A 7 kg drone battery stands upright in a bay, and something must keep its foot from swinging back and tie the bay's two rear rails together. The rails take M4 bolts 192 mm apart; their outer edges lie 105 mm either side of the middle. The battery touches through a stick-on glide strip, 150 × 14 mm, centred 7 mm above the line of the bolts. At 2 g backward this place takes 49 N, the rest going into a beam higher up. The bay gets wet. Quantity: 500 a year.

Two bolts and one contact strip in a single plane call for a flat bar. It is laser-cut from 2 mm 5052-H32, which stands the wet uncoated, and tumbled so that no edge scrapes the battery.

The bar is 210 mm long, flush with the rails' outer edges, and 26 mm high. That height holds the 14 mm strip along the bar's middle and the 4.5 mm bolt holes 7 mm below it, with 3.75 mm of metal under each hole. The corners are rounded to 4 mm.

If the battery's 49 N spread evenly over the strip, the middle would bear 24.5 N × 58.5 mm / 17.3 mm³ = 83 MPa, about half the yield. A stiff case loads the strip's ends instead, near the bolts, which is milder. A bent flange would add stiffness that isn't needed here.

The part in CadQuery (millimetres):

```python
"""Cradle bar."""

import cadquery as cq

SIDES = (1, -1)
CLEAR = {3: 3.4, 4: 4.5, 5: 5.5, 6: 6.6}  # clearance holes by thread
CORNER_X = 155
TONGUE_RIBS = (41, 59)
SHEET = 2
RAIL_LEG, RAIL_X, RAIL_BOTTOM, RAIL_HOLES = 20, 85, 215, (15, 55)
RAIL_SCREW_X = CORNER_X - TONGUE_RIBS[1]
BAR_H = 26
BAR_Z = 277
BAR_SCREWS = [(s * RAIL_SCREW_X, RAIL_BOTTOM + RAIL_HOLES[1]) for s in SIDES]


def make_cradle_bar():
    """Ties the rear rails and keeps the battery's foot from swinging back; drawn flat, y is the height above the ground that the drone stands on, with the bolts at y = 270."""
    bar = (
        cq.Workplane("XY")
        .center(0, BAR_Z)
        .rect(2 * (RAIL_X + RAIL_LEG), BAR_H)
        .extrude(SHEET)
        .edges("|Z")
        .fillet(4)
    )
    holes = cq.Workplane("XY").pushPoints(BAR_SCREWS).circle(CLEAR[4] / 2).extrude(SHEET)
    return bar.cut(holes)


result = make_cradle_bar()
```
